Two equal gears run in a greased room in the side of a robot's wrist, and this cover closes it against dust and spray to IP65. With the first gear's axis as datum, the second lies at 126 mm along x. The room is a slot of 68 mm radius round both axes, and the shaft ends stay 1 mm below the housing's flat face. A gasket, 1.6 mm thick when fitted, lies between. Eight M6 threads wait at 76 mm radius: at 90, 150, 210 and 270° round the first axis, and at 90, 30, -30 and -90° round the second. Grease must be filled and drained through the cover, from sides opposite in z. The wrist moves fast near cartons and people's hands during set-up. Yearly need: 300.

A flat lid with a good sealing face is all this needs. I mill it from 10 mm plate of aluminium 6061-T6, light for a part that swings with the wrist.

Its outline is a slot of 86 mm radius round both axes, 298 x 172 mm. That leaves an 18 mm land round the room, with the screws inside it. Along each long side the screws are 126 mm apart, and the full 10 mm thickness keeps the gasket pressed there. The inner face stays flat, since the shafts end 2.6 mm below it.

Screw heads sit in counterbores 11 mm across and 5 mm deep, and stand only 1 mm proud. The outer edge is rounded 4 mm, so that it doesn't cut cartons or hands; the rounding ends just outside the counterbores.

Two M10 x 1 threads at x = 63, z = ±52 mm open into the room. With the wrist level the upper one fills and the lower one drains.

The part in CadQuery (millimetres):

```python
"""Gear cover."""

import math
import cadquery as cq

O = (0, 0)
CLEAR = {3: 3.4, 4: 4.5, 5: 5.5, 6: 6.6, 8: 9, 10: 11, 12: 13.5, 16: 17.5, 20: 22, 24: 26}
SPOT = {5: 10, 6: 11, 8: 15, 10: 18, 12: 20, 16: 26, 24: 48}  # spot faces and counterbores
SMALL_PLUG = (10, 1)


def polar(r, angle, centre=O):
    return centre[0] + r * math.cos(math.radians(angle)), centre[1] + r * math.sin(math.radians(angle))


COVER_T = 10
CROSS_MODULE = 2
CROSS_TEETH = 63
LAY_X = CROSS_MODULE * CROSS_TEETH
COVER_R = 84
COVER_SCREWS = [polar(76, a) for a in (90, 150, 210, 270)] + [polar(76, a, (LAY_X, 0)) for a in (90, 30, -30, -90)]
COVER_PLUGS = [(LAY_X / 2, -52), (LAY_X / 2, 52)]
COVER_EDGE = 4

cover = (
    cq.Workplane("XZ")
    .center(LAY_X / 2, 0)
    .slot2D(LAY_X + 2 * (COVER_R + 2), 2 * (COVER_R + 2))
    .extrude(-COVER_T)
    .faces(">Y")
    .edges()
    .fillet(COVER_EDGE)
)

# counterbores, screws and grease plugs, from the outer face
outer = cq.Workplane(cq.Plane(origin=(0, COVER_T, 0), xDir=(1, 0, 0), normal=(0, 1, 0)))
cover = (
    cover.copyWorkplane(outer)
    .pushPoints(COVER_SCREWS)
    .cboreHole(CLEAR[6], SPOT[6], 5)
    .pushPoints(COVER_PLUGS)
    .hole(SMALL_PLUG[0])
)

result = cover
```
